- Job: give a finger anchor extra grip in the epoxy between two nylon socket shells. The anchor's own screws are sized for the whole pull: the two on the palm side take up to 3170 N between them.
- Datum: the axis of the anchor's curve; angles from the crown.
- Above: the anchor's underside, radius 19.1 mm, 16 mm wide, reaching 42° each way. It is hardened steel and clamps this piece.
- Four 2.5 mm screws pass through: at 33.5° to the back, 3.6 mm each side of the centre line; at 33.5° to the palm, 5.1 mm each side.
- Below: the shell follows the curve to 40° each way, then turns down by a further 40° and runs on for 8.9 mm. The room is 15.6 mm wide.
- Sweat may creep in. 600 a year.

The hardened anchor takes no spot weld, so the wings are one piece with a web that the screws clamp under it. Sheet of 0.4 mm is enough for a part that only adds grip, and it bends tightly. 304 folds without cracking. It stands up to sweat in the open, but can pit where sweat stands in a crevice, as under the anchor. So anchor and wings are screwed down in wet epoxy, which fills the joint.

The blank is laser-cut. The web, 15 mm wide, is rolled to the anchor's underside and has four 2.9 mm holes for the screws. Past each end a 0.6 mm flat leads into a 40° fold of 0.5 mm inside radius, which lays the wings along the falling shell.

There are two wings at each end, 8 mm long and 4.4 mm wide, splayed 14° so that they separate toward their tips. Each has four slots of 2.4 x 1 mm. Epoxy fills these and locks the sheet by shape as well as by adhesion.

The model, in build123d:

```python
"""Anchor wings. The origin is the finger's knuckle pin: x toward the palm, y across, z toward the fingertip. The axis of the anchor's curve lies at SEAT, x = -2 and z = -27."""

import math
from build123d import *

def out(point, lean, distance):
    """The point that lies so far from another at that lean."""
    return point[0] + distance * math.sin(math.radians(lean)), point[1] + distance * math.cos(math.radians(lean))


def lean_of(a, b):
    return math.degrees(math.atan2(b[0] - a[0], b[1] - a[1]))


SEAT, SEAT_R = (-2, -27), 20.6  # sunk in the shell
ANCHOR_T = 1.5
SOCKET_SCREWS = BACK_SCREWS, HOOK_SCREWS = (-33.5, 3.6), (33.5, 5.1)
WING_T, WING_W, WING_L, WING_ROOT, WING_SPLAY = 0.4, 4.4, 8, 2.9, 14
WING_BEND, WING_BEND_R, WING_FLAT = 40, 0.5, 0.6
WING_SLOT_W, WING_SLOT_L, WING_SLOT_ROWS, WING_SLOT_PITCH = 1, 2.4, (2.7, 5.9), 1.8
WEB_W, WEB_ENDS, WEB_HOLE = 15, (-40, 40), 2.9  # the web is clamped under the anchor, since hardened 420 takes no spot weld
WING_R = SEAT_R - ANCHOR_T - WING_T


def at(point, y=0, lean=0):
    """A place in the finger, with its z axis at that lean."""
    return Pos(point[0], y, point[1]) * Rot(0, lean, 0)


def outline(nodes, plane=Plane.XZ):
    """A face bounded by lines and tangent arcs, counter-clockwise through corners and round eyes."""
    wrap = lambda node: node[2] if len(node) > 3 else 0
    lines, edges = [], []
    for a, b in zip(nodes, nodes[1:] + nodes[:1]):
        side = lean_of(a, b) + math.degrees(math.acos((wrap(a) - wrap(b)) / math.dist(a[:2], b[:2])))
        lines.append([Vector(out(a, side, wrap(a))), Vector(out(b, side, wrap(b)))])
    ways = [(b - a).normalized() for a, b in lines]
    for k, node in enumerate(nodes):
        setback = (node[2] - wrap(node)) * math.tan(math.radians(ways[k - 1].get_angle(ways[k])) / 2)
        lines[k - 1][1] -= ways[k - 1] * setback
        lines[k][0] += ways[k] * setback
    for k, node in enumerate(nodes):
        if node[2]:
            edges.append(Edge.make_tangent_arc(lines[k - 1][1], ways[k - 1], lines[k][0]))
        edges.append(Edge.make_line(*lines[k]))
    return plane * Face(Wire(edges))


def corners(*points):
    return [(*point, 0) for point in points]


def seat_band(inner, outer, start, end):
    """A strip of the side view that is curved round the seat's centre."""
    arcs = [Edge.make_three_point_arc(*(out(SEAT, lean, r) for lean in (start, (start + end) / 2, end))) for r in (inner, outer)]
    ends = [Edge.make_line(out(SEAT, lean, inner), out(SEAT, lean, outer)) for lean in (start, end)]
    return Plane.XZ * Face(Wire(arcs + ends))


def socket_screw_places(height, *pairs):
    return [at(out(SEAT, lean, height), side * y, lean) for lean, y in pairs or SOCKET_SCREWS for side in (-1, 1)]


def wing_pair():
    """Two slotted wings in the flat, from their root at x = 0."""
    with BuildSketch() as wings:
        for side in (-1, 1):
            with Locations(Pos(0, side * WING_ROOT) * Rot(0, 0, side * WING_SPLAY)):
                with Locations((WING_L / 2 - 1, 0)):
                    RectangleRounded(WING_L + 2, WING_W, 1.2)
                with Locations(*[(x, y * WING_SLOT_PITCH / 2) for x in WING_SLOT_ROWS for y in (-1, 1)]):
                    SlotOverall(WING_SLOT_L, WING_SLOT_W, mode=Mode.SUBTRACT)
        Rectangle(5, 20, align=(Align.MAX, Align.CENTER), mode=Mode.SUBTRACT)
    return wings.sketch


def wing_bend(end):
    """For the back (0) or palm (1) pair: the way round the seat, the centre of the bend, and the lean of the wings' normal."""
    way = 2 * end - 1
    root = out(out(SEAT, WEB_ENDS[end], WING_R), WEB_ENDS[end] + 90 * way, WING_FLAT)
    return way, out(root, WEB_ENDS[end], -WING_BEND_R), WEB_ENDS[end] + way * WING_BEND


with BuildPart() as wings:
    extrude(seat_band(WING_R, WING_R + WING_T, *WEB_ENDS), WEB_W / 2, both=True)
    for end, lean in enumerate(WEB_ENDS):
        way, centre, normal = wing_bend(end)
        flat = [out(SEAT, lean, WING_R), out(SEAT, lean, WING_R + WING_T), out(centre, lean, WING_BEND_R + WING_T), out(centre, lean, WING_BEND_R)]
        extrude(outline(corners(*flat[::-way])), WEB_W / 2, both=True)
        knee = seat_band(WING_BEND_R, WING_BEND_R + WING_T, lean, normal)
        extrude(Pos(centre[0] - SEAT[0], 0, centre[1] - SEAT[1]) * knee, WEB_W / 2, both=True)
        extrude(at(out(centre, normal, WING_BEND_R), 0, normal) * Rot(0, 0, 90 - 90 * way) * wing_pair(), WING_T)
    with Locations(*socket_screw_places(WING_R)):
        Cylinder(WEB_HOLE / 2, 3, mode=Mode.SUBTRACT)

result = wings.part
```
